This is the slow shaft of a robot joint: it joins the reducer's flexible cup to the leg link. Distances run from the link's face into the drive.

- Link: bore 16, 7 deep; six M4 screws on a 30 circle.
- Lip seal for a 40 shaft, from 1 to 6.
- Crossed roller bearing, bore 30, from 9 to 19. A 3.8 mm clamp disc, bore 10, nips its inner ring over a 0.2 mm shim.
- Reducer cup on that disc, from 23 to 26.6: bore 10, six M5 screws on a 19 circle. A clamp ring, bore 10, lies on top.
- A 4 mm encoder rod is glued in on the axis, from 16 on.
- Torque 38 N m at peak, tilting moment 73 N m, 30 rpm, grease inside.
- 240 a year.

Everything here must share one axis, so I turn it from C45 bar, with the seats in line. Steel also gives the seal a track and holds highly loaded threads.

From the link inward it has a 16 pilot 3 mm long, a 40 collar for the seal whose shoulder seats the bearing, a 30 seat, and a 10 pilot that centres disc, cup and ring. The seat ends at 19.2, level with the shim, so that the chosen shim sets the nip.

The collar goes into the seal with its link end first. With only a 0.4 chamfer that end would still be 39.2 across, wider than the relaxed lip, which could catch or fold there and then leak grease. So this end has a smooth lead-in from 40 down to 37, at 30 degrees to the axis and so 2.6 mm long; the lip runs at about 4.5, clear of it.

The cup is held by friction. Six M5 at 9 N m pull with 63 kN; at 9.5 mm radius and a friction of 0.15 that is 90 N m, more than twice the peak. Their threads are 10 mm deep. The M4 holes come from the other end, and the drilled ends overlap slightly in depth, so the two circles are turned by 30 degrees to each other, which leaves about 4.5 mm of steel between the holes.

CAD program (FreeCAD, mm):

```python
"""Output flange. z runs into the drive, and the link's face, from which the brief measures, is at z = -11."""

from math import cos, radians, sin

import FreeCAD as App
import Part
from FreeCAD import Vector

PZ = Vector(0, 0, 1)
NZ = Vector(0, 0, -1)
BEARING_GRIP = 0.01
DRILL_CONE = 0.3  # the height of a drill's point, as a share of its diameter
PITCH = {3: 0.5, 4: 0.7, 5: 0.8, 6: 1, 8: 1.25}  # ISO metric coarse
ROLLER = (30, 55, 10)  # crossed roller bearing
INNER_SHIM = (30, 42, 0.2)  # DIN 988, chosen so that the flexspline's screws nip the inner ring by 0.02 to 0.04
SEAL = (40, 52, 5)  # DIN 3760 lip seal
SEAL_LEAD_IN = (37, 2.6)  # end diameter and length, at 30 degrees to the axis; smooth, so that the lip slides on
ROLLER_Z = -2
OUTPUT_Z = -11
OUTPUT_PCD = 30
OUTPUT_PILOT = 16
CUP_Z = 12
CUP_BOSS_T = 3.63
CUP_BORE = 10
CUP_PCD = 19
ENCODER_ROD_D = 4
ENCODER_ROD_Z = 5


def polar(r, angle, z=0):
    return Vector(r * cos(radians(angle)), r * sin(radians(angle)), z)


def ring(pcd, count, z, start=0):
    return [polar(pcd / 2, start + 360 * k / count, z) for k in range(count)]


def tapped(at, along, m, thread):
    """Blind tapped holes: the thread at its full diameter, and the core drilled deeper."""
    pitch = PITCH[m]
    d = round(m - pitch + 0.01, 1)
    tools = []
    for p in at:
        tools.append(Part.makeCylinder(d / 2, thread + 1.6 * pitch, p, along))
        tools.append(Part.makeCylinder(m / 2, thread, p, along))
    return tools


def reamed(at, along, d, depth):
    """Blind reamed holes, drilled 0.5 deeper than the ream."""
    drill, drill_depth = round(d - 0.2, 1), depth + 0.5
    tools = []
    for p in at:
        tools.append(Part.makeCylinder(d / 2, depth, p, along))
        tools.append(Part.makeCylinder(drill / 2, drill_depth, p, along))
        # the drill's point
        tools.append(Part.makeCone(drill / 2, 0.1, DRILL_CONE * drill, p + along * drill_depth, along))
    return tools


def stepped(start, steps, edge):
    """A turned profile (diameter, z) from steps (diameter, end), with each free corner broken by edge."""
    line = []
    for k, (d, end) in enumerate(steps):
        free = [not 0 <= n < len(steps) or d - steps[n][0] > 2 * edge for n in (k - 1, k + 1)]
        line += [(d - 2 * edge, start), (d, start + edge)] if free[0] else [(d, start)]
        line += [(d, end - edge), (d - 2 * edge, end)] if free[1] else [(d, end)]
        start = end
    return line


def half_section(outside):
    """The face that is revolved about z."""
    line = outside + [(0, outside[-1][1]), (0, outside[0][1]), outside[0]]
    return Part.Face(Part.makePolygon([Vector(d / 2, 0, z) for d, z in line]))


FLANGE_TOP = ROLLER_Z + ROLLER[2] + INNER_SHIM[2]
CUP_PILOT_TOP = CUP_Z + CUP_BOSS_T + 2  # the pilot centres bearing clamp, cup and clamp ring
OUTPUT_FLANGE = stepped(OUTPUT_Z - 3, [
    (OUTPUT_PILOT - 0.03, OUTPUT_Z),
    (SEAL[0], ROLLER_Z),
    (ROLLER[0] + BEARING_GRIP, FLANGE_TOP),
    (CUP_BORE - 0.02, CUP_PILOT_TOP),
], 0.4)
OUTPUT_FLANGE[3:5] = [(SEAL_LEAD_IN[0], OUTPUT_Z), (SEAL[0], OUTPUT_Z + SEAL_LEAD_IN[1])]  # in place of the broken corner at the collar's link end
OUTPUT_FLANGE_HOLES = (
    tapped(ring(OUTPUT_PCD, 6, OUTPUT_Z), PZ, 4, 6.1)
    + tapped(ring(CUP_PCD, 6, FLANGE_TOP, 30), NZ, 5, 10)
    + reamed([Vector(0, 0, CUP_PILOT_TOP)], NZ, ENCODER_ROD_D + 0.03, CUP_PILOT_TOP - ENCODER_ROD_Z)
)


def make_output_flange():
    flange = half_section(OUTPUT_FLANGE).revolve(Vector(0, 0, 0), PZ, 360)
    for hole in OUTPUT_FLANGE_HOLES:
        flange = flange.cut(hole)
    return flange.removeSplitter()


result = make_output_flange()
Part.show(result)
```
